Below the drip bowl in the calf stall, a 16 mm drain hose hangs within reach of the calf. Cover it, so that it can't be chewed or kicked off.

Heights are from the floor, the rest from the steel wall's face and the stall's middle. The hose leaves the bowl at 557 mm, 50 mm out from the wall, and turns back through the wall at 455 mm, on the middle line. The bowl's lowest point is at 570 mm. The wall has 5.5 mm holes at ±93 mm, at heights of 380 and 495 mm.

A calf can push with 500 N anywhere along the front. Milk and dirt mustn't settle on it, and we want to hose behind it. One per stall, 500 a year.

I make the cover a ridge: two faces at 45 degrees that meet 80 mm out from the wall. A calf's leg slides off it, nothing settles on it, and the hose keeps 13 mm from each face. It is 1.2 mm 304 sheet, laser-cut, with three bends.

The shape also gives the strength. A 500 N push on the ridge becomes 354 N of compression in each 113 mm face. Even if only 50 mm of the length helps, a face buckles at about 1 kN. A push on the middle of one face bends it instead and may dent it, so that is to be tested.

It runs from 345 to 560 mm. That covers the hose from the bowl to the wall and leaves 10 mm under the bowl. Both ends stay open for the hose and for washing. A foot 24 mm wide on each side carries two 5.5 mm holes. The ridge itself is bent to an inside radius of 3 mm, which is kinder to a calf than a sharp fold.

CAD program (build123d, mm):

```python
"""Hose guard."""

from functools import cache
from build123d import *

def pairs(u, vs):
    """Places at plus and minus u, for each v."""
    return [(side * u, v) for v in vs for side in (-1, 1)]


SKIN = 1.2
HOSE_GUARD, HOSE_GUARD_Z, HOSE_GUARD_SCREWS = (80, 104), (345, 560), pairs(93, (380, 495))
X, Y, Z = Vector(1, 0, 0), Vector(0, 1, 0), Vector(0, 0, 1)
VIEWS = {"x": (Plane.YZ, X), "y": (Plane.XZ, Y), "z": (Plane.XY, Z)}
CUT = Mode.SUBTRACT


def outline(*corners):
    """A polygon; a third number rounds that corner."""
    points = [c[:2] for c in corners]
    clockwise = sum(a[0] * b[1] - a[1] * b[0] for a, b in zip(points, points[1:] + points[:1])) < 0
    with BuildSketch() as s:
        Polygon(*(points[::-1] if clockwise else points), align=None)
        for c in corners:
            if len(c) > 2 and c[2]:
                fillet(s.vertices().sort_by_distance((*c[:2], 0))[0], c[2])
    return s.sketch


def discs(d, spots=((0, 0),)):
    with BuildSketch() as s:
        with Locations(*spots):
            Circle(d / 2)
    return s.sketch


def folded(path, t, radii=None):
    """The section of a bent sheet: path runs along one face, the metal lies to its left; inside radii are t unless given."""
    near = [Vector(*p) for p in path]
    ways = [(b - a).normalized() for a, b in zip(near, near[1:])]
    left = [Vector(-w.Y, w.X) for w in ways]
    far = [p + (m + n) * (t / (1 + m.dot(n))) for p, m, n in zip(near, left[:1] + left, left + left[-1:])]
    bends = [(r + t, r) if a.cross(b).Z > 0 else (r, r + t) for a, b, r in zip(ways, ways[1:], radii or [t] * len(path))]
    bends = [(0, 0), *bends, (0, 0)]
    return outline(*[(p.X, p.Y, r[0]) for p, r in zip(near, bends)], *[(p.X, p.Y, r[1]) for p, r in zip(far, bends)][::-1])


def prism(sketch, axis, start, end, mode=Mode.ADD):
    """Extrudes a sketch along x (drawn in y, z), y (in x, z) or z (in x, y)."""
    plane, way = VIEWS[axis]
    extrude(Pos(way * min(start, end)) * plane.location * sketch, amount=abs(end - start), dir=way, mode=mode)


def holes(d, spots, axis, start, end):
    prism(discs(d, spots), axis, start, end, CUT)


@cache
def make_hose_guard():
    """The ridge under the saliva bowl, which keeps the calf off the drain hose; y = 0 on the teat wall."""
    half, end = HOSE_GUARD
    with BuildPart() as p:
        prism(folded([(-end, 0), (-half, 0), (0, half), (half, 0), (end, 0)], SKIN, (SKIN, 3, SKIN)), "z", *HOSE_GUARD_Z)
        holes(5.5, HOSE_GUARD_SCREWS, "y", 0, SKIN)
    return p.part


result = make_hose_guard()
```
